- Job: join the shank of a child's walking frame to its ankle hinge, and set the shank's length. u runs down from the knee axis; the ankle axis is at u = 310 in the middle setting.
- Above: a block from u = 186 to 224 with a channel 26.15 wide and 5.8 deep, and M5 threads at u = 195 and 215 on the centreline. The ankle must also set 20 and 10 mm higher and 10 mm lower.
- At the ankle: a pressed bush 19.04 mm across, for a 19 mm bore; thrust faces that leave 9.2 mm, of which 0.2 is float.
- Pressed pins toward the knee: 5 mm at 19 mm from the ankle axis, 8 mm at 31 mm.
- The foot's hub has slots for these pins. They sweep to 19.5 mm either side of the centreline near u = 283 and must stay covered.
- Load: 450 N upward, 51 mm to one side of the bar's middle plane and 100 mm ahead of the ankle.
- 100 a year.

The sideways moment governs: 450 N × 0.051 m = 23 N m. The weakest place is the first screw hole below the block. There 20.5 mm of width and 9 mm of thickness give 83 MPa, and the 45 N m fore and aft add 45 MPa at the edges. 7075 carries that with ample reserve.

The outline is laser-cut from 9.5 mm plate, with 0.5 mm left on each flank above the flare. Milling then faces it to 9 mm, as the float at the hinge depends on the thickness, and bores the bush and pin holes. It also brings the flanks to a width of 26 mm, +0/-0.05: a laser-cut edge in such thick plate can be 0.1 to 0.2 mm out, and the channel leaves only 0.15 mm. The pin holes are 0.02 mm under size for the press fit.

The 26 mm width fits the block's channel, whose flanks take the fore-and-aft moment off the screws. Six holes at 10 mm pitch, u = 185 to 235, give the four lengths with two screws always in use.

Above the ankle the bar flares to 40 mm, to keep the hub's slots covered. It ends in an eye of 16 mm radius round the bush.

The model, in CadQuery:

```python
"""Ankle bar."""

import cadquery as cq

SHANK = 310
SHANK_SETTINGS = (-20, -10, 0, 10)
CLEAR = {3: 3.4, 4: 4.5, 5: 5.5, 6: 6.6}
PRESS = 0.02
BAR_SCREWS = (195, 215)
BAR_T = 9
BAR_WIDTH = 26
BAR_U = 177
BAR_FLARE = [(256, 13), (270, 20), (284, 20)]  # it covers the slots of the hub
BUSH_D = 19
EYE_R = 16
SPRING_PIN_D = 5
SPRING_PIN_R = 19
ANKLE_STOP_D = 8
ANKLE_STOP_R = 31
BAR_ROW = sorted({u - longer for u in BAR_SCREWS for longer in SHANK_SETTINGS})  # at each setting, two of these holes meet the block's threads


def both_sides(half):
    return [*half, *((u, -v) for u, v in half[::-1])]


def ankle_bar_blank(t):
    eye = cq.Workplane("XY").center(SHANK, 0).circle(EYE_R).extrude(t)
    return (
        cq.Workplane("XY")
        .polyline(both_sides([(BAR_U, BAR_WIDTH / 2), *BAR_FLARE, (SHANK, EYE_R)]))
        .close()
        .extrude(t)
        .edges("|Z")
        .edges("not >X")
        .fillet(8)
        .union(eye)
    )


BAR_PINS = [(SHANK - SPRING_PIN_R, SPRING_PIN_D), (SHANK - ANKLE_STOP_R, ANKLE_STOP_D)]

bar = (
    ankle_bar_blank(BAR_T)
    .faces(">Z")
    .workplane(origin=(0, 0, BAR_T))
    .pushPoints([(u, 0) for u in BAR_ROW])
    .hole(CLEAR[5])
    .pushPoints([(SHANK, 0)])
    .hole(BUSH_D)
)
for u, d in BAR_PINS:
    bar = bar.pushPoints([(u, 0)]).hole(d - PRESS)

result = bar
```
